This part carries a kerosene lantern's burner in its tank, passes at least 200 mm² of air to the flame and seats the globe plate; heights count from the tank's ledge, which surrounds an opening of 30 mm radius and is flat to 32 mm. The opening has two opposite notches, reaching 32 mm out and spanning 4.5° to 26.5° clockwise of two dimples, which hang 0.8 mm below the 0.4 mm sheet at 30.7 mm radius, and the burner must lock there by hand against 2 N·m. Below sits a cup whose flange, 15.8 mm in radius, tops out at 7.05 mm; a 17.2 by 2.9 mm wick tube rises centrally; a 2.5 mm shaft at 5.7 mm, 5 mm off the axis, leaves sideways, square to the line through the dimples once locked, and carries two 9.6 mm wheels 3.5 mm either side of the middle; and the plate rests at 16.2 mm, with a 45° boss, 26.8 mm in radius where it leaves the plate, reaching down to 12.2 mm. Fuel and heat of 120 °C reach all 100,000 made yearly.

I draw it from 0.4 mm DC01 steel and tin it against fuel. The deck lies on the cup's flange for welding. Sixteen 4.5 mm holes in it give 254 mm² for air, and a central hood clears the wheels.

The wall rises to a rim of 29.5 mm radius at 16.2 mm, where the plate seats with its boss inside. A notch, open below, drops over the shaft.

The foot is a flange of 31.9 mm radius that covers the tank's opening. Two wings, 10 mm wide, are struck down out of it at 4°. They enter the notches, and a 16° turn wedges them under the dimples and pulls the flange onto its ledge. So shallow a ramp does not slip back.

A wing alone could be forced past its dimple. Its high end therefore turns up in a lip that stands in the notch and stops the turn both ways; 2 N·m puts 32 N on each lip. A relief frees the wing's low end for pressing.

The model, in FreeCAD:

```python
"""Burner gallery. Heights count from the lantern's foot: the tank's ledge lies at z = 64.8."""

from math import copysign, cos, pi, radians, sin, tan
import FreeCAD as App
import Part
from FreeCAD import Vector

sheet = 0.4
light_wire = 2.5  # the wick shaft
ledge_z = 64.8
socket_r = 12.15
socket_top = 61
wick_t = 2
wick_room = (16.4, 2.1)
shaft_z, shaft_play, plate_z = 70.5, 0.1, 81
cup_r = socket_r - 0.15
cup_top = shaft_z + light_wire / 2 + shaft_play
gallery_r, flange_r, deck_z, hood_z = 29.5, 31.9, cup_top + sheet, 76.5  # the flange covers the tank's opening, the hood the wheels
gallery = [(0, hood_z), (cup_r, hood_z, 1.5), (cup_r, deck_z, 0.8), (23.5, deck_z, 1.2), (27.2, plate_z, 0.9), (gallery_r, plate_z, 0.9),
           (gallery_r, socket_top)]  # its rim seats and centres the globe plate
deck_holes, deck_hole_d, deck_hole_at = 16, 4.5, 18.5
wing_w, wing_ramp, wing_relief, dimple_h = 10, 4, (1.2, 6), 0.8
wing_bend = sheet / 2
wing_place = App.Placement(Vector(0, 0, ledge_z - sheet - dimple_h), App.Rotation(Vector(0, 1, 0), -wing_ramp))
wing_z = lambda x: wing_place.Base.z + x * tan(radians(wing_ramp))
wing_lip, wing_end, relief_x = wing_w / 2 - sheet, wing_w / 2 + sheet, -(wing_w + wing_relief[0]) / 2
wing = [(-wing_end, deck_z), (-wing_end, wing_z(-wing_end), wing_bend), (wing_lip, wing_z(wing_lip), wing_bend),
        (wing_lip, ledge_z + sheet, wing_bend + sheet), (wing_end, ledge_z + sheet)]  # in x and z, before the relief frees its low end
wheel_d = 9.6
wheel_bite = 0.8
shaft_y = wick_t / 2 + wheel_d / 2 - wheel_bite
shaft_notch = light_wire + 0.5
notch_length = 14
up = Vector(0, 0, 1)


def spot(corner):
    """The point of a corner (x, z, radius) in the plane y = 0."""
    return Vector(corner[0], 0, corner[1])


def corners(profile, depth):
    """The profile that runs at a depth to the right of this one."""
    ways = [(spot(b) - spot(a)).normalize() for a, b in zip(profile, profile[1:])]
    moved = []
    for corner, a, b in zip(profile, [ways[0], *ways], [*ways, ways[-1]]):
        point = spot(corner) + (a + b).cross(Vector(0, -1, 0)) * (depth / (1 + a.dot(b)))
        moved.append((point.x, point.z, 0 if a is b else corner[2] + depth * copysign(1, b.cross(a).y)))
    return moved


def plate_outline(outline):
    """The face in the closed outline with corners (x, z, radius), from a sharp first one."""
    drawn = []
    last = spot(outline[0])
    for before, corner, after in zip(outline, outline[1:], [*outline[2:], outline[0]]):
        point, radius = spot(corner), corner[2]
        if radius == 0:
            drawn.append(Part.LineSegment(last, point))
            last = point
            continue
        a = (spot(before) - point).normalize()
        b = (spot(after) - point).normalize()
        half = a.getAngle(b) / 2
        reach = radius / tan(half)
        start, end = point + a * reach, point + b * reach
        middle = point + (a + b).normalize() * (radius / sin(half) - radius)
        drawn += [Part.LineSegment(last, start), Part.Arc(start, middle, end)]
        last = end
    drawn.append(Part.LineSegment(last, spot(outline[0])))
    return Part.Face(Part.Wire([curve.toShape() for curve in drawn]))


def filled(profile, depth=0):
    """The round body between the axis and a profile that starts on it."""
    line = corners(profile, depth)
    return plate_outline([*line, (0, line[-1][1], 0)]).revolve(Vector(0, 0, 0), up, 360)


def upright_slot(middle, length, width, run):
    """The upright slot around a point, extruded along a run."""
    side = run.cross(up).normalize() * (width / 2)
    rise, tip = up * ((length - width) / 2), up * (length / 2)
    drawn = [
        Part.LineSegment(middle + side - rise, middle + side + rise),
        Part.Arc(middle + side + rise, middle + tip, middle - side + rise),
        Part.LineSegment(middle - side + rise, middle - side - rise),
        Part.Arc(middle - side - rise, middle - tip, middle + side - rise),
    ]
    return Part.Face(Part.Wire([curve.toShape() for curve in drawn])).extrude(run)


wick_tube_outside = (wick_room[0] + 2 * sheet, wick_room[1] + 2 * sheet)
wick_slot = (*wick_tube_outside, 2 * sheet)
deck_slot = (wick_slot[0] + 0.4, wick_slot[1] + 0.4, 2 * sheet)


def footed(place, depth):
    """The gallery standing on a flange that lies at a place, as a body at a depth under its skin."""
    flange = Part.makeCylinder(flange_r + 10, 12, place.multVec(Vector(0, 0, -depth - 12)), place.Rotation.multVec(up))
    reach = gallery_r + 1
    foot = App.BoundBox(-reach, -reach, 0, reach, reach, shaft_z)
    body = filled(gallery, depth).fuse(flange)
    return body.makeFillet(sheet + depth, [edge for edge in body.Edges if foot.isInside(edge.BoundBox)])


def gallery_form(depth):
    """That body, with the two wings and their lips struck down out of its flange."""
    above_wing = (
        plate_outline([*corners(wing, depth), (wing_end, deck_z, 0)])
        .translated(Vector(0, flange_r / 2, 0))
        .extrude(Vector(0, flange_r / 2 + 5, 0))
        .cut(footed(wing_place, depth))
    )
    return (
        footed(App.Placement(Vector(0, 0, ledge_z + sheet), App.Rotation()), depth)
        .cut(above_wing)
        .cut(above_wing.rotated(Vector(0, 0, 0), up, 180))
    )


base_z = socket_top + 1
slot = Part.makeBox(deck_slot[0], deck_slot[1], plate_z, Vector(-deck_slot[0] / 2, -deck_slot[1] / 2, base_z))
slot = slot.makeFillet(deck_slot[2], [edge for edge in slot.Edges if edge.BoundBox.ZLength > 1])
holes = []
for i in range(deck_holes):
    angle = 2 * pi * i / deck_holes
    center = Vector(deck_hole_at * cos(angle), deck_hole_at * sin(angle), base_z)
    holes.append(Part.makeCylinder(deck_hole_d / 2, plate_z, center))
blank = Part.makeCylinder(flange_r, plate_z, Vector(0, 0, base_z)).cut([slot, *holes])
relief = upright_slot(Vector(relief_x, 0, ledge_z), wing_relief[1], wing_relief[0], Vector(0, flange_r, 0))
notch = upright_slot(
    Vector(gallery_r - 4, shaft_y, shaft_z + (shaft_notch - notch_length) / 2), notch_length, shaft_notch, Vector(10, 0, 0)
)

result = (
    gallery_form(0)
    .common(blank)
    .cut(gallery_form(sheet))
    .cut(relief)
    .cut(relief.rotated(Vector(0, 0, 0), up, 180))
    .cut(notch)
    .removeSplitter()
)
Part.show(result)
```
